- Upper floor of a guide robot's round base: it joins the body's column to the chassis. Positions are (x, y) from the robot's axis, y to the back.
- Column foot on top, 120 × 110, centred at (0, 8), with M8 screws at x ±40, y −36 and 52. Cables rise through its 86 × 48 opening.
- Four 20 mm posts below, for M6 screws, at x ±102, y −62 and 78.
- Two spring guides below, for M6 screws, at (±132, 48), each pushing up with 84 N.
- The base cover lies flat on top and takes M4 screws at (±212, 0), (0, 165) and (±56, −92).
- Behind the plate, level with its top, the sill of the cover's hatch begins at y 178.
- A laser scanner stands on top at (0, −136), with M3 threads on a 40 square and its lead going down.
- A cable guard hangs below on M3 pillars at x ±100, y −30 and 46.
- The tyres rise to 6 mm below the underside.
- The column brings up to 110 N·m in any direction.

Everything meets this plate from above or below, so it stays flat: laser-cut 6061-T6, then drilled and tapped. No bracket or loose nut is needed.

Thickness is 8 mm, which gives the column's M8 screws one diameter of thread. A sideways 110 N·m puts 110 / 0.204 = 540 N on one pair of posts. At the column's screws, 62 mm away, that bends the plate with 33 N·m. Counting only the 80 mm of width left beside the cable opening and the screws, the stress is about 40 MPa, far below yield.

Screws into posts and spring guides are countersunk, because the cover lies on the same face. The outline reaches out to the cover's screws and the scanner, 444 × 356 overall. Three windows save weight away from the column. The cable opening is 80 × 42 with 10 mm corners, inside the foot's own opening.

The model, in CadQuery:

```python
"""Deck."""

import cadquery as cq

SIDES = (1, -1)
CLEAR = {3: 3.4, 6: 6.6}  # clearance holes, ISO 273 medium
SINK = {6: 13.5}  # countersinks for ISO 10642
FRAME_Y = 8  # middle of pedestal, uprights and shoulders
COVER_SCREWS = [(212, 0), (-212, 0), (0, 165), (56, -92), (-56, -92)]  # the last three lie under the hem
SILL_Y = 178
LIDAR_Y = -136
PIVOT_X = 117
PIVOT_L = 30
SWING_X = PIVOT_X + PIVOT_L / 2
SPRING_Y = 48
DECK_T = 8
POSTS = [(x, FRAME_Y + y) for x in (102, -102) for y in (-70, 70)]
GUARD_PITCH = (200, 76)
FOOT_SCREWS = [(x, y) for x in (40, -40) for y in (-44, 44)]
LIDAR_SCREWS = [(x, y) for x in (20, -20) for y in (-20, 20)]
LOOM_W = 80
LOOM_D = 42


def square(dx, dy, x=0.0, y=0.0):
    return [(x + i * dx / 2, y + j * dy / 2) for i in SIDES for j in SIDES]


GUIDES = [(s * SWING_X, SPRING_Y) for s in SIDES]
GUARD_SCREWS = square(*GUARD_PITCH, 0, FRAME_Y)
PEDESTAL_SCREWS = [(x, FRAME_Y + y) for x, y in FOOT_SCREWS]
WINDOWS = [(0, 122, 100, 50), (168, -4, 56, 52), (-168, -4, 56, 52)]


def window(x, y, w, d):
    return cq.Workplane("XY").center(x, y).rect(w, d).extrude(DECK_T).edges("|Z").fillet(10)


half = [(45, -180), (122, -80), (222, -20), (222, 20), (178, 72), (122, 94), (40, SILL_Y - 2)]
deck = (
    cq.Workplane("XY")
    .polyline(half + [(-x, y) for x, y in half[::-1]])
    .close()
    .extrude(DECK_T)
    .edges("|Z")
    .fillet(12)
)

for opening in [(0, FRAME_Y, LOOM_W, LOOM_D), *WINDOWS]:
    deck = deck.cut(window(*opening))

result = (
    deck.faces(">Z")
    .workplane(origin=(0, 0, DECK_T))
    .tag("top")
    .pushPoints([(0, LIDAR_Y)])
    .hole(2 * 9)
    .workplaneFromTagged("top")
    .pushPoints([(x, LIDAR_Y + y) for x, y in LIDAR_SCREWS])
    .hole(CLEAR[3])
    .workplaneFromTagged("top")
    .pushPoints(PEDESTAL_SCREWS)
    .hole(8)
    .workplaneFromTagged("top")
    .pushPoints(COVER_SCREWS)
    .hole(4)
    .workplaneFromTagged("top")
    .pushPoints(GUARD_SCREWS)
    .hole(3)
    .workplaneFromTagged("top")
    .pushPoints(POSTS + GUIDES)
    .cskHole(CLEAR[6], SINK[6], 90)
)
```
